This shroud protects the front deck of a firefighting robot from heat, water and 300 N shoves, carries its forward sensors, and must come off with the cannon in place. From the hull's front face, centre line and rim, it meets the hull's sides 240 mm out; M5 lugs stand inside them, their faces 232 mm out, 120 and 470 mm back and 7.5 mm up; the cannon's 170 mm pedestal rises 545 mm back, where a rear cover begins, and a nose panel 280 mm wide stands 20 mm ahead and 17 mm up. A camera of 30 mm, on a barrel 88 mm across, looks forward on the centre line 71 mm up, sensors of 20 and 12 mm sit 80 mm right and left at 57 mm, and 20 mm lamps 193 mm to each side at 63 mm; the cannon sweeps 240 mm above the rim, and 100 covers are made a year.

The shape has to wrap a round pedestal, lamps and a camera, which sheet would need many welded pieces for. At 100 a year a sand casting gives it in one piece with a cheap pattern. A356 stands more heat than plastic and takes knocks on a 6 mm wall.

The cover ends at the pedestal's axis with half of a 174 mm opening, 0.5 mm short of the joint at the rim and 3.6 mm short at the collar's top, 168 mm up, since its edge leans 1.05 degrees for draft. So it lifts over the nose panel and slides off forward, and the cannon stays.

Walls have about 1.5 degrees of draft. The sensors' recess leans by the same angle, and their holes are drilled square to it so that they seat flat. Round-topped fairings grow out of the skin behind camera and lamps.

Four countersunk M5 screws hold the skirt. It leaves about 1 mm to the lugs for a shim, since a casting this wide won't come out true.

The part in build123d (millimetres):

```python
"""Front cover. It faces -y, and its left side is +x; the hull's front face lies at y = -560 and its rim at z = 450."""

from collections import namedtuple
from functools import cache
from math import cos, radians, sin, tan
from build123d import *

CLEAR = {3: 3.4, 4: 4.5, 5: 5.5, 6: 6.6, 8: 9, 10: 11}
DRAFT = tan(radians(1.5))
Bore = namedtuple("Bore", "at along d depth through tap pitch thread sink ream flat", defaults=(False, 0, 0, 0, 0, False, False))


def polar(r, angle):
    return r * cos(radians(angle)), r * sin(radians(angle))


def drilled(points, along, d, depth, through=True, **more):
    return [Bore(p, along, d, depth, through, **more) for p in points]


def countersunk(points, along, m, depth):
    return drilled(points, along, CLEAR[m], depth, sink=2.24 * m)


def both(*points):
    """Each point and its mirror image across the centre plane."""
    return [(side * x, y, z) for x, y, z in points for side in (1, -1)]


HULL_X = 240
HULL_FRONT = -560
HULL_REAR = 555
HULL_RIM = 450
PAN_Y = -15
PIPE_X = 113
PIPE_Z = 484
COVER_SCREW_Y = (-440, -90, 60, 480)
COVER_SCREW_Z = 457.5
COVER_WALL, COVER_SEAM = 6, 1
COVER_BOW = [(HULL_FRONT, HULL_RIM), (-559.6, 466), (-550, 481), (-535, 483)]
COVER_SHOULDER = [COVER_BOW[-1], (-385, 515), (-170, 549), (0, 567), (185, 573)]
COVER_TAIL_TOP = 540
COVER_STERN = [COVER_SHOULDER[-1], (206, COVER_TAIL_TOP), (480, COVER_TAIL_TOP), (553.5, 505), (HULL_REAR, HULL_RIM)]
COVER_FLANK = [(HULL_X, HULL_RIM), (239.6, 465), (237.3, 468), (229, 580)]  # half section, (x, z)
COVER_FLANK_INSIDE = [(233.3, HULL_RIM), (232.9, 466), (231.5, 470), (222.5, 580)]
RIDGE_ROWS = [(-539, 139, 500, 138, 542), (-400, 152, 505, 135, 559), (-250, 164, 532, 132, 574), (-15, 166, 560, 128, 590), (200, 164, 567, 126, 591)]  # y, foot x and z, top x and z
RIDGE_END = [(168, 600), (200, 552)]
NOSE_FRONT = -580
NOSE_CREASE = 467
RECESS_X, RECESS_BACK, RECESS_FLOOR = 130, -544, 474
CAMERA_Z, CAMERA_BARREL_D = 521, 88
LAMP_X = 193
LAMP_Y = -518
LAMP_Z = 513
FAIRING_R = 27
PORT_X, PORT_Z = 80, 507
COLLAR_D, COLLAR_TOP, COLLAR_HOLE = 260, 618, 174
TUNNEL_R = 55
STOP_AT, STOP_LUG_R = (203, 577, 497), 23
RECESS_INWARD = (0, 1, -DRAFT)


def on_recess(x, z):
    return x, RECESS_BACK + (z - RECESS_FLOOR) * DRAFT, z


def cover_screws(stations, sides=(1, -1)):
    skirt = HULL_X - (COVER_SCREW_Z - HULL_RIM) * DRAFT
    return [hole for side in sides for hole in countersunk([(side * skirt, y, COVER_SCREW_Z) for y in stations], (-side, 0, 0), 5, 9)]


LAMPS = both((LAMP_X, LAMP_Y, LAMP_Z))
FRONT_COVER_HOLES = (cover_screws(COVER_SCREW_Y[:2]) + drilled([on_recess(0, CAMERA_Z)], RECESS_INWARD, 30.5, 8, flat=True)
                     + drilled(LAMPS + [on_recess(-PORT_X, PORT_Z)], RECESS_INWARD, 20.5, 8) + drilled([on_recess(PORT_X, PORT_Z)], RECESS_INWARD, 12.5, 8))


def outline(corners, plane=Plane.XY):
    """A face through corners (u, v) or (u, v, radius)."""
    if sum(a[0] * b[1] - a[1] * b[0] for a, b in zip(corners, corners[1:] + corners[:1])) < 0:
        corners = corners[::-1]
    with BuildSketch(plane) as sketch:
        Polygon(*[c[:2] for c in corners], align=None)
        for c in corners:
            if len(c) > 2:
                fillet(sketch.vertices().sort_by_distance((*c[:2], 0))[0], c[2])
    return sketch.sketch


def drill(holes):
    """Cuts listed holes into the piece that is being built; threads are plain, at their major diameter."""
    cutters = []
    for hole in holes:
        mouth = Plane(hole.at, z_dir=hole.along)
        cutters.append(Solid.make_cylinder(hole.d / 2, hole.depth + 0.5, mouth.offset(-0.5)))
        if hole.tap:
            cutters.append(Solid.make_cylinder(hole.tap / 2, hole.thread + 0.5, mouth.offset(-0.5)))
        if hole.sink:
            cutters.append(Solid.make_cone(hole.sink / 2 + 0.5, 1, hole.sink / 2 - 0.5, mouth.offset(-0.5)))
    add(cutters, mode=Mode.SUBTRACT)


def beside(line, gap):
    """The polyline that runs gap to the left of line."""
    ways = [(Vector(b) - Vector(a)).normalized() for a, b in zip(line, line[1:])]
    moved = []
    for point, a, b in zip(line, ways[:1] + ways, ways + ways[-1:]):
        mitre = (a + b) * (gap / (1 + a.dot(b)))
        moved.append((point[0] - mitre.Y, point[1] + mitre.X))
    return moved


def side_view(corners):
    """What lies inside a (y, z) outline, right across the robot."""
    return Solid.extrude(outline(corners, Plane.YZ.offset(-400)).face(), (800, 0, 0))


def front_view(half):
    """What lies inside a symmetric (x, z) outline, right along the robot."""
    return Solid.extrude(outline(half + [(-x, z) for x, z in half[::-1]], Plane.XZ.offset(700)).face(), (0, 1400, 0))


def drafted(x, y, z, taper=DRAFT):
    """A block that narrows from its first z to its second."""
    inset = abs(z[1] - z[0]) * taper
    return Solid.make_loft([Wire.make_polygon([(x[0] + i, y[0] + i, level), (x[1] - i, y[0] + i, level), (x[1] - i, y[1] - i, level), (x[0] + i, y[1] - i, level)])
                            for level, i in ((z[0], 0), (z[1], inset))], True)


def arch(x, z, r, front, back, spread=0, floor=HULL_RIM):
    """A round-topped fairing along y, drafted on all sides; front and back are measured at its axis. Its halves stand spread from x."""
    u, v = polar(r, 2)
    u += spread
    foot = u + (z + v - floor) * tan(radians(2))
    with BuildSketch(Plane.XZ.offset(700)) as section:
        with BuildLine():
            if spread:
                RadiusArc((x + spread, z + r), (x + u, z + v), r)
                Line((x + spread, z + r), (x - spread, z + r))
                RadiusArc((x - u, z + v), (x - spread, z + r), r)
            else:
                ThreePointArc((x + u, z + v), (x, z + r), (x - u, z + v))
            Polyline((x - u, z + v), (x - foot, floor), (x + foot, floor), (x + u, z + v))
        make_face()
    lean = 200 * DRAFT
    return Solid.extrude(section.sketch.face(), (0, 1400, 0)) & side_view([(front - lean, z - 200), (back + lean, z - 200), (back - lean, z + 200), (front + lean, z + 200)])


def cone(x, y, top, d, floor=HULL_RIM):
    """A drafted boss, d across at its top."""
    return Solid.make_cone(d / 2 + (top - floor) * DRAFT, d / 2, top - floor, Plane((x, y, floor)))


def nose_recess(wall):
    return drafted((-RECESS_X - wall, RECESS_X + wall), (-650, RECESS_BACK + wall - wall * DRAFT), (RECESS_FLOOR - wall, 600), -DRAFT)


@cache
def cover_form(wall):
    """The skin of the covers as one solid or, with a wall, the room under it."""
    line = beside(COVER_BOW[:-1] + COVER_SHOULDER + COVER_STERN[1:], -wall)
    line[0], line[-1] = (line[0][0], HULL_RIM), (line[-1][0], HULL_RIM)
    first, last = len(COVER_BOW) - 1, len(line) - len(COVER_STERN)
    with BuildPart() as form:
        with BuildSketch(Plane.YZ):  # the body with its rising shoulder
            with BuildLine():
                Spline(line[first:last + 1])
                Polyline(line[last:] + line[:first + 1])
            make_face()
        extrude(amount=HULL_X + 10, both=True)
        add(front_view(COVER_FLANK_INSIDE if wall else COVER_FLANK), mode=Mode.INTERSECT)
        sections = []
        for y, foot_x, foot_z, top_x, top_z in [(NOSE_FRONT - 5, *RIDGE_ROWS[0][1:4], 536)] + RIDGE_ROWS:  # the ridge, which runs out into the nose
            half = [(foot_x - wall + (foot_z - HULL_RIM) * DRAFT, HULL_RIM), (foot_x - wall, foot_z - wall / 2), (top_x - wall * 0.8, top_z - wall)]
            sections.append(Wire.make_polygon([(x, y, z) for x, z in half] + [(-x, y, z) for x, z in half[::-1]]))
        brow = RIDGE_ROWS[0][0], RIDGE_ROWS[0][4]
        nose = [(HULL_FRONT + 8, HULL_RIM), (HULL_FRONT + 9, 470), (brow[0] + 1, brow[1] - 12), (brow[0] + 38, 600)] if wall else [(NOSE_FRONT - 0.45, HULL_RIM), (NOSE_FRONT, NOSE_CREASE), (brow[0] + 32, 600)]
        add(Solid.make_loft(sections) & side_view(nose + [(y - 1.2 * wall, z) for y, z in RIDGE_END] + [(RIDGE_END[1][0] - wall, HULL_RIM)]))
        add(arch(0, CAMERA_Z, CAMERA_BARREL_D / 2 - wall, RECESS_BACK - 3, -250))
        add(nose_recess(wall), mode=Mode.SUBTRACT)
        add([arch(x, z, FAIRING_R - wall, y + wall, -150) for x, y, z in LAMPS])
        add(cone(0, PAN_Y, COLLAR_TOP - wall, COLLAR_D - 2 * wall))
        add(arch(0, PIPE_Z, TUNNEL_R - wall, 450, HULL_REAR - 1.5 - wall, PIPE_X))
        add(cone(*STOP_AT[:2], STOP_AT[2] - wall, 2 * (STOP_LUG_R - wall)))
        if not wall:  # a web at the rear cover's far end, which is cut off from this part
            add(drafted((STOP_AT[0] - 18, STOP_AT[0] + 18), (HULL_REAR - 4, STOP_AT[1]), (HULL_RIM, STOP_AT[2])))
    return form.part


def cover_half(way):
    """All that lies ahead of the seam (-1) or behind it (1); the seam's faces have draft."""
    start = PAN_Y + way * COVER_SEAM / 2
    return side_view([(start, HULL_RIM), (way * 700, HULL_RIM), (way * 700, HULL_RIM + 200), (start + way * 200 * tan(radians(1.05)), HULL_RIM + 200)])


def chin_room():
    """Where the nose panel lies under the front cover's lip."""
    return Solid.make_box(400, 40, NOSE_CREASE + 0.5 - HULL_RIM, Plane((-200, HULL_FRONT + 0.5 - 40, HULL_RIM)))


def collar_opening():
    return Solid.make_cylinder(COLLAR_HOLE / 2, 20, Plane((0, PAN_Y, COLLAR_TOP - 20)))


with BuildPart() as cover:
    add(cover_form(0) & cover_half(-1))
    add(cover_form(COVER_WALL), mode=Mode.SUBTRACT)
    add([chin_room(), collar_opening()], mode=Mode.SUBTRACT)
    drill(FRONT_COVER_HOLES)

result = cover.part
```
